A small job: hold the two control antennas of a research quadcopter on the tail of its lower deck. Each is a stiff whip in a polyethylene tube, 3 mm in diameter and 45 mm long, 0.4 g, with a thin coaxial lead at its root. One must point straight down through the deck and the other level and aft, so that their blind directions never coincide.

The deck is a flat 2 mm plate and will be drilled to suit you. From the middle of your place on it, there is free deck for 8 mm to the left, 11 mm to the right, 8 mm aft and 12 mm forward. Left and right are as seen from the front. The underside can be reached with a screwdriver. Expect vibration, sun, wet grass and the odd tug on a lead. We need 300 a year.

With 300 a year and almost no load, a printed block does the job without tooling; ASA stands the sun. It prints on its flat underside.

The block is 15 x 12 x 7 mm, inside the free deck on every side. Two 3.2 mm holes hold the whips, which are glued in: one upright, 4.2 mm right of the middle, and one level, 4.2 mm left and 4 mm above the deck. Side by side they never cross, and the block itself sets them square. Ordinary glue doesn't hold on polyethylene, so the whips are first wiped with polyolefin primer and then set in cyanoacrylate, which fills the 0.1 mm round them.

Two 2.2 mm thread-forming screws come up through the deck on the centre line, 6 mm apart, so it can't turn. Their 1.8 mm pilot holes stop 1.2 mm below the top and keep water out. At these spacings at least 1.7 mm of plastic remains between each whip's hole and the pilot holes, and the same to the block's side outside each whip; above the level one it is 1.4 mm.

CAD program (CadQuery, mm):

```python
"""Whip holder. Block on the deck's tail that sets the control antennas square to each other"""

import cadquery as cq

PILOT = 1.8
WHIP, WHIP_HOLDER, WHIP_X, WHIP_Z, WHIP_SCREW_Y = (3, 45), (15, 12, 7), 4.2, 4, 3  # the control receiver's two antennas, one down and one aft
WHIP_SCREWS = [(0, -WHIP_SCREW_Y), (0, WHIP_SCREW_Y)]


def brick(size, radius):
    return cq.Workplane("XY").box(*size, centered=(True, True, False)).edges("|Z").fillet(radius)


holder = (
    brick(WHIP_HOLDER, 1.5)
    .faces(">Z").workplane(origin=(WHIP_X, 0, 0))
    .hole(WHIP[0] + 0.2)
    .faces("<Y").workplane(origin=(-WHIP_X, 0, WHIP_Z))
    .hole(WHIP[0] + 0.2)
    .faces("<Z").workplane(origin=(0, 0, 0))
    .pushPoints(WHIP_SCREWS)
    .hole(PILOT, WHIP_HOLDER[2] - 1.2)
)

result = holder
```
